Last wheel of a gearmotor, which also carries a ball-feeding impeller. Its underside is z = 0.

- Driven 11 : 25 by a nylon pinion of module 0.6, shift +0.25, 10.8 mm away, from z = 0 to 4.4. Another wheel on that axis, 13.9 across, turns from z = 4.4 to 6.6.
- Below it stands a 3 mm steel pin, up to z = 4.7; the gear rests on the pin's stand at z = 0.
- A bushing with a 6.12 bore holds it from z = 7.2 to 9.6 and stops it upward.
- The impeller has a D socket for a 6 mm shaft, 5.5 over the flat, from z = 11 to 17, and is held by a central 2.2 thread-forming screw.
- Stall: 0.152 N m, with 5.5 N sideways at the socket. Speed up to 259 rpm, greased.
- Quantity: 50,000 a year, at low cost.

Wheel and shaft are one acetal moulding, which saves a steel shaft and its joint, and acetal runs well on a nylon pinion. Tooth load is 152 / 7.5 = 20 N, spread over a 3.8 mm face.

The wheel is recessed 1.15 mm from both sides to a 1.5 mm web, so that no thick disc sinks as it cools. Above it a 7 mm collar passes the neighbouring wheel with over 0.3 mm to spare and stops 0.2 mm under the bushing, which sets the end float.

The lower bore is 3.1 mm, for 0.1 mm of play on the pin. A 2.1 mm core continues up the shaft to keep its wall even, and stops 1.2 mm short of the 1.7 mm screw pilot from the top.

The flat is 0.5 mm deep and 6 mm long. The shaft ends at z = 16.9 with a 1 mm radius that leads it into the socket.

The model, in CadQuery:

```python
"""Output gear. Last wheel and output shaft in one, with no stop lug; z = 0 is its underside."""

from math import acos, cos, pi, radians, sin, tan
import cadquery as cq

BOTTOM_H = 4.7
MIDDLE_H = 17.7
TOP_H = 11.8
DRAFT = 0.5  # degrees
WALL = 1.2
INSIDE_R = 0.4
BOSS_H = 1.8


class Teeth:
    def __init__(self, count, module, shift, backlash):
        self.count = count
        self.module = module
        self.shift = shift
        self.backlash = backlash

    @property
    def pitch_r(self):
        return self.count * self.module / 2

    @property
    def tip_r(self):
        return self.pitch_r + (1 + self.shift) * self.module

    @property
    def root_r(self):
        return self.pitch_r - (1.25 - self.shift) * self.module


def mesh(pinion, wheel, module, centres, shift, backlash):
    """A pinion with its profile shift, and the wheel whose own shift makes up the distance between their centres."""
    both_shifts = centres / module - (pinion + wheel) / 2
    return Teeth(pinion, module, shift, backlash), Teeth(wheel, module, both_shifts - shift, backlash)


PRESSURE_ANGLE = 20
OUTPUT_CENTRES = 10.8
PINION_3, OUTPUT_WHEEL = mesh(11, 25, 0.6, OUTPUT_CENTRES, shift=0.25, backlash=0.1)
FACE_1 = 1.2
FACE_2 = 1.5
FACE_OUT = 3.8
GEAR_GAP, END_FLOAT = 0.6, 0.2  # the hubs stop a floating gear 0.4 short of its neighbour's teeth
DECK_GAP, LEAD_IN = 0.3, 0.3
STUB_PLAY = 0.1
STUB_D = 3
STUB_L = 10
STUB_ROOM = 0.4
STUB_SEAT = 5.3
RIM_T = 1.6
WEB_T = 1.5
SHAFT_D, SHAFT_OUT, SHAFT_TIP_R = 6, 6.3, 1
SHAFT_HOLE_D = 1.7  # pilot for the impeller's 2.2 thread-forming screw
SHAFT_HOLE_DEPTH, FLAT_DEPTH, FLAT_L = 6, 0.5, 6  # the flat drives the impeller's D socket
COLLAR_D, OUTPUT_HUB_D, SHAFT_CORE_D = 7, 5.8, 2.1
BUSH_H = 2.4
BUSH_CEILING = 1
DECK_DROP = 1.2
MIDDLE_Z = BOTTOM_H
TOP_Z = MIDDLE_Z + MIDDLE_H
ROOF_Z = TOP_Z + TOP_H
TIP_Z = ROOF_Z + BOSS_H + SHAFT_OUT
DECK_Z = TOP_Z - DECK_DROP
GEAR_1_Z = DECK_Z + DECK_GAP
GEAR_2_Z = GEAR_1_Z + FACE_1 + GEAR_GAP
GEAR_3_Z = GEAR_2_Z + FACE_2 + GEAR_GAP
OUTPUT_Z = GEAR_3_Z
BUSH_Z = ROOF_Z + BOSS_H - BUSH_CEILING - BUSH_H


def round_corners(part, *rings):
    """Fillets the circular edges of a round piece that lie nearest to each (diameter, z)."""
    for d, z in rings:
        circles = part.edges("%CIRCLE").vals()
        nearest = min(circles, key=lambda e: abs(2 * e.radius() - d) + abs(e.Center().z - z))
        part = part.newObject([nearest]).fillet(INSIDE_R)
    return part


def gear_outline(teeth, turn=0):
    """Involute teeth with round roots; the first is turned by so many pitches from +x."""
    angle = radians(PRESSURE_ANGLE)
    base_r = teeth.pitch_r * cos(angle)
    foot_r = max(base_r, teeth.root_r + 0.25 * teeth.module)
    flank_r = (foot_r, (foot_r + teeth.tip_r) / 2, teeth.tip_r)
    pitch = 2 * pi / teeth.count
    thickness = teeth.module * (pi / 2 + 2 * teeth.shift * tan(angle)) - teeth.backlash / 2

    def half_tooth(r):
        lean = acos(base_r / r)
        return thickness / (2 * teeth.pitch_r) + tan(angle) - angle - tan(lean) + lean

    def polar(r, a):
        return r * cos(a), r * sin(a)

    outline = cq.Workplane("XY").moveTo(*polar(foot_r, turn * pitch - half_tooth(foot_r)))
    for k in range(teeth.count):
        middle = (k + turn) * pitch
        rising = [polar(r, middle - half_tooth(r)) for r in flank_r]
        falling = [polar(r, middle + half_tooth(r)) for r in reversed(flank_r)]
        outline = (
            outline.threePointArc(rising[1], rising[2])
            .lineTo(*falling[0])
            .threePointArc(falling[1], falling[2])
            .threePointArc(polar(teeth.root_r, middle + pitch / 2), polar(foot_r, middle + pitch - half_tooth(foot_r)))
        )
    return outline.close()


def drafted_round(at, d, height, lean=DRAFT):
    """A boss or cored hole, d across at its root; it narrows upward, or downward if height is negative."""
    tip_r = d / 2 - abs(height) * tan(radians(lean))
    return cq.Solid.makeCone(d / 2, tip_r, abs(height), cq.Vector(*at), cq.Vector(0, 0, height))


def seat(at, d, depth):
    """A straight bore with a lead-in at its mouth; it runs upward, or downward if depth is negative."""
    mouth, way = cq.Vector(*at), cq.Vector(0, 0, depth)
    bore = cq.Workplane(obj=cq.Solid.makeCylinder(d / 2, abs(depth), mouth, way))
    return bore.union(cq.Solid.makeCone(d / 2 + LEAD_IN, d / 2, LEAD_IN, mouth, way))


height, collar, journal = TIP_Z - OUTPUT_Z, BUSH_Z - END_FLOAT - OUTPUT_Z, BUSH_Z + BUSH_H - OUTPUT_Z
bore_depth = STUB_L - STUB_SEAT + STUB_ROOM
recess, rim_d = (FACE_OUT - WEB_T) / 2, 2 * (OUTPUT_WHEEL.root_r - RIM_T)

# Wheel with its web in the middle, hub and thrust collar
gear = (
    gear_outline(OUTPUT_WHEEL)
    .extrude(FACE_OUT)
    .cut(drafted_round((0, 0, 0), rim_d, recess, lean=10))
    .cut(drafted_round((0, 0, FACE_OUT), rim_d, -recess, lean=10))
    .union(drafted_round((0, 0, recess), OUTPUT_HUB_D, -recess, lean=10))
    .union(drafted_round((0, 0, FACE_OUT - recess), COLLAR_D, collar - FACE_OUT + recess))
)
gear = round_corners(gear, (rim_d, recess), (OUTPUT_HUB_D, recess), (rim_d, FACE_OUT - recess), (COLLAR_D, FACE_OUT - recess))

# Journal and shaft
flat = (
    cq.Workplane("XY")
    .box(SHAFT_D, 1, FLAT_L + 1, centered=(True, False, False))
    .rotate((0, 0, 0), (1, 0, 0), DRAFT)
    .translate((0, SHAFT_D / 2 - FLAT_DEPTH, height - FLAT_L))
)
gear = (
    gear.union(cq.Workplane("XY", origin=(0, 0, collar)).circle(SHAFT_D / 2).extrude(journal - collar))
    .union(drafted_round((0, 0, journal), SHAFT_D, height - journal))
    .edges(">Z")
    .fillet(SHAFT_TIP_R)
    .cut(flat)
    .cut(seat((0, 0, height), SHAFT_HOLE_D, -SHAFT_HOLE_DEPTH))
)

# Bore for the stub pin, cored on up the shaft
gear = gear.cut(seat((0, 0, 0), STUB_D + STUB_PLAY, bore_depth)).cut(
    drafted_round((0, 0, bore_depth), SHAFT_CORE_D, height - SHAFT_HOLE_DEPTH - WALL - bore_depth)
)

result = gear
```
